In a small drone a pouch battery of 8.5 g is held by friction alone: two pads push it up against a rail.

- Each pad sits in a pocket 6.6 x 5.1 mm and 1.2 mm deep, and must stay there without help.
- The battery's underside lies 1.7 mm above the pocket's floor.
- Each pad must press with at least 4 N.
- The owner slides the battery across the pads by hand at every change, along the pocket's shorter side. The pouch must not be scratched or pierced.
- The battery must stay in when the craft hits a wall at 3 m/s. It would slide out forwards; its rear end starts 11.25 mm behind the pads.
- Quantity: 400,000 a year.

A spring with a hard edge could damage the pouch, so the pad is firm microcellular polyurethane foam, die cut from 2.5 mm sheet.

Under the battery it is squeezed from 2.5 to 1.7 mm, or 32 %, where this foam gives 115 kPa. Over 7.0 x 5.5 mm that makes 4.4 N.

In plan it is 0.4 mm larger than its pocket each way, so it grips the walls and needs no glue. The 0.5 mm corner radii help it in.

With friction of about 0.33 at pad and rail, two pads hold the battery with roughly 6 N: easy to pull by hand. A knock at 3 m/s brings 38 mJ, which 6 N absorbs in 6.4 mm of slide, before the battery's rear end reaches the pads. The friction is still to be tested.

CAD program (build123d, mm):

```python
"""Battery cushion."""

from build123d import *

CUSHION = (7.0, 5.5, 2.5)
FOAM_CORNER = 0.5

with BuildPart() as foam:
    with BuildSketch():
        RectangleRounded(*CUSHION[:2], FOAM_CORNER)
    extrude(amount=CUSHION[2])

result = foam.part
```
